One impeller per pool cleaner, 30,000 a year. It must lift at least 12 m³/h of filtered pool water straight up against 0.05 bar.

The upright motor shaft turns anticlockwise seen from above, at 2,800 rpm with 0.25 N m, 0.31 at peak. Heights count from the shaft's tip. The shaft is 8 mm in diameter with a flat 3.5 mm from its axis, which runs 20 mm down from the tip. In the tip is an M4 thread 10 mm deep, for an M4 × 10 screw with an 8 mm head.

Round it stands a fixed housing from −33.5 to +12.8 mm. Its bore radius narrows from 31.7 mm at −29.5 to 31.2 mm at the top. A grille begins at +14.5 mm. Fine silt and chlorine pass through; warm water and long runs must not let the blades sag into the wall.

High flow at low pressure calls for an axial impeller. Three blades climb 16 mm over 100° each, a pitch of 57.6 mm per turn. Through the ring between hub and tip that would move 26.6 m³/h without slip, so the target asks for 45% of it.

Three times 100° leaves a 20° gap between neighbours. No blade covers another, and two mould halves can form them without slides. The blades are left-handed, to lift when turning anticlockwise.

The tips run at 30.5 mm radius, 0.8 to 1.1 mm from the housing. Glass-filled PA6 keeps them stiff enough for that gap. The blades are 2.6 mm thick, measured upright.

The hub is 15 mm across and 22 mm high. Its bore has the shaft's flat and tapers from 8.45 mm to 8.1 mm at the top, where it centres on the shaft. A 2.5 mm roof rests on the tip, and the screw clamps it with 7.5 mm of thread engaged.

The part in FreeCAD (millimetres):

```python
"""Impeller. Z points up; the shaft's tip, from which the brief counts heights, lies at z = 181.5 (PUMP_TIP)."""

import math
import FreeCAD as App
import Part
from FreeCAD import Vector

FINE = 0.6
MOTOR_SHAFT = 8
SHAFT_FLAT = 3.5
PUMP_TIP = 181.5
IMPELLER_R, IMPELLER_Z, BLADES, BLADE_SWEEP, BLADE_RISE, BLADE_T = 30.5, (162, 184), 3, 100, 16, 2.6
ORIGIN, UP = Vector(0, 0, 0), Vector(0, 0, 1)


def tan(degrees):
    return math.tan(math.radians(degrees))


def flatted(d, flat, z0, z1, draft):
    """A shaft with a flat on its +y side, from level z0 to level z1; it narrows towards z1 by the draft."""
    inset = (z1 - z0) * tan(draft)
    shaft = Part.makeCone(d / 2, d / 2 - inset, z1 - z0, Vector(0, 0, z0))
    points = [(flat, z0), (flat + d, z0), (flat + d, z1), (flat - inset, z1), (flat, z0)]
    waste = Part.Face(Part.makePolygon([Vector(-d / 2, y, z) for y, z in points]))
    return shaft.cut(waste.extrude(Vector(d, 0, 0)))


def blade_section(share, r0, r1, z0, z1, lean=0):
    """An upright section through a blade at that share of its sweep; heights count from its underside. The blades are left-handed: turned anticlockwise, they lift the water."""
    rise = IMPELLER_Z[0] + 1.5 + share * BLADE_RISE
    points = [(r0, z0), (r1, z0), (r1 + (z1 - z0) * tan(lean), z1), (r0, z1), (r0, z0)]
    section = Part.makePolygon([Vector(r, 0, rise + z) for r, z in points])
    section.rotate(ORIGIN, UP, -share * BLADE_SWEEP)
    return section


def loft(sections):
    """A smooth solid through the sections."""
    return Part.makeLoft(sections, True, False, False, 8)


z0, z1 = IMPELLER_Z
blade = loft([blade_section(k / 10, 6.5, IMPELLER_R, 0, BLADE_T) for k in range(11)])
# under a blade the hub's draft runs the other way
root = loft([blade_section(k / 10, 6, 7.55, -2.5 - k / 10 * BLADE_RISE, 1, FINE) for k in range(11)])

impeller = Part.makeCone(7.5, 7.25, z1 - 1 - z0, Vector(0, 0, z0))
impeller = impeller.fuse(Part.makeCone(7.25, 6.3, 1, Vector(0, 0, z1 - 1)))
shoulder = [e for e in impeller.Edges if abs(e.CenterOfMass.z - (z1 - 1)) < 0.01]
impeller = impeller.makeFillet(0.5, shoulder)

for k in range(BLADES):
    for piece in (root, blade):
        impeller = impeller.fuse(piece.rotated(ORIGIN, UP, k * 360 / BLADES))

# level the roots with the hub's underside
impeller = impeller.cut(Part.makeBox(80, 80, 10, Vector(-40, -40, z0 - 10)))
impeller = impeller.removeSplitter()

impeller = impeller.cut(flatted(MOTOR_SHAFT + 0.45, SHAFT_FLAT + 0.22, z0, PUMP_TIP, 0.55))
impeller = impeller.cut(Part.makeCylinder(4.4 / 2, z1 - PUMP_TIP, Vector(0, 0, PUMP_TIP)))

result = impeller
Part.show(result)
```
